This is the fixed lowest tube of a three-stage lifting column. Datum: its axis and bottom end; y points to the rear.

- Length 946 mm, between a foot and a top plate. Each is held by four M8 screws at ±47.5 mm, up to 20 mm deep, and two 4 mm dowels, 8 mm deep, at (51, −37) and (−51, 37).
- The next tube slides outside. Its inner faces lie 58.5 mm from the axis at front and right, 59.2 mm at rear and left, over the middle 87 mm of each. Its thicker corners come in to 56 mm.
- Four guide pads, 80 × 24 × 3.5 mm with their backing, sit outside at z = 933. Each has two 6 mm pegs, 24 mm apart. The rear and left pads need adjusting for wear.
- Inside, keep clear a 60 mm square motor centred at (0, −18) and a 26 mm nut at (−32, 34).
- An M16x1.5 cable gland enters at the rear, z = 40.
- Tilting moment: 700 Nm.
- 1000 a year.

Nearly a kilometre of one section a year pays for an extrusion die, so the tube is 6063-T6, sawn, tapped and anodised.

It is 110 mm square, which leaves exactly the pads' 3.5 mm at front and right, and 1 mm at the next tube's thick corners. The wall is 5 mm and clears the motor by 2 mm. In bending, 700 Nm gives about 8.5 MPa toward a face and 12 MPa toward a corner.

The inside corners have a 25 mm radius. This fills them with enough metal for the four screw ports, which come out of the die as 6.8 mm cores and only need tapping at the ends, 22 mm deep. The nut still passes the corner with 0.6 mm to spare.

At the top, each face has two 6 mm peg holes. The rear and left faces also have two M8 threads, 48 mm apart, for set screws that push the pads out and take up the 0.7 mm of extra room there.

The part in CadQuery (millimetres):

```python
"""Inner tube."""

import cadquery as cq

BASE_HEIGHT = 1270  # floor to the arm's mounting face
TIGHT = 0.02
LOWER_STAGE_OUT, UPPER_STAGE_OUT = 120, 80
INNER, COLUMN_WALL, CORNER = 110, 5, 5
LAND_WALL, INNER_PORT, INNER_CORNER = 7.5, 47.5, 25
TUBE_DOWEL_D, TUBE_DOWEL_LENGTH, TUBE_DOWEL_INNER = 4, 16, (51, 37)  # two at each tube's end, half in the tube
FOOT_THICK = 20
DISC_THICK = 20
TOP_PLATE = 12
DRIVE_PLATE = 20
BRIDGE = 12
PORT_THREAD = 22
PAD_PEG, PAD_PEGS, PAD_INSET = 6, 24, 13
GIB_M = 8  # set screws take all play out of the rear and left pads, and take up wear
LOWER_GUIDE_UPPER = 48  # the spacing of the set screws behind the upper row of pads
OUTER_TOP = BASE_HEIGHT - DISC_THICK - TOP_PLATE
BELT_ROOM = 28
NUT_FLANGE = 12
MIDDLE_TOP = OUTER_TOP - UPPER_STAGE_OUT - BELT_ROOM - DRIVE_PLATE
INNER_TOP = MIDDLE_TOP - LOWER_STAGE_OUT - NUT_FLANGE - BRIDGE
GLAND = 16
GLAND_Z = 60

side = INNER
length = INNER_TOP - FOOT_THICK
inside = side - 2 * COLUMN_WALL
wall_depth = LAND_WALL + 0.5
pad_z = length - PAD_INSET

ports = [(x * INNER_PORT, y * INNER_PORT) for x, y in ((1, 1), (-1, 1), (-1, -1), (1, -1))]
dowel_x, dowel_y = TUBE_DOWEL_INNER
dowel_spots = [(dowel_x, -dowel_y), (-dowel_x, dowel_y)]

# Square tube with a screw port in each corner
bore = cq.Workplane("XY").rect(inside, inside).extrude(length).edges("|Z").fillet(INNER_CORNER)
part = (
    cq.Workplane("XY")
    .rect(side, side)
    .extrude(length)
    .edges("|Z")
    .fillet(CORNER)
    .cut(bore)
    .cut(cq.Workplane("XY").pushPoints(ports).circle(3.4).extrude(length))
)

# Port threads and dowel holes at both ends
for z, inward in ((0, 1), (length, -1)):
    end = cq.Workplane("XY", origin=(0, 0, z))
    part = part.cut(end.pushPoints(ports).circle(4).extrude(inward * PORT_THREAD))
    part = part.cut(
        end.pushPoints(dowel_spots)
        .circle((TUBE_DOWEL_D - TIGHT) / 2)
        .extrude(inward * (TUBE_DOWEL_LENGTH + 2) / 2)
    )

# Pad pegs, through opposite walls
for plane in ("XZ", "YZ"):
    part = part.cut(
        cq.Workplane(plane, origin=(0, 0, pad_z))
        .pushPoints([(-PAD_PEGS / 2, 0), (PAD_PEGS / 2, 0)])
        .circle(PAD_PEG / 2)
        .extrude(side, both=True)
    )

# Set screws behind the rear and left pads
for plane, origin in (("XZ", (0, side / 2, pad_z)), ("YZ", (-side / 2, 0, pad_z))):
    part = part.cut(
        cq.Workplane(plane, origin=origin)
        .pushPoints([(-LOWER_GUIDE_UPPER / 2, 0), (LOWER_GUIDE_UPPER / 2, 0)])
        .circle(GIB_M / 2)
        .extrude(wall_depth)
    )

# Cable gland in the rear wall
part = part.cut(
    cq.Workplane("XZ", origin=(0, side / 2, GLAND_Z - FOOT_THICK))
    .circle(GLAND / 2)
    .extrude(wall_depth)
)

result = part
```
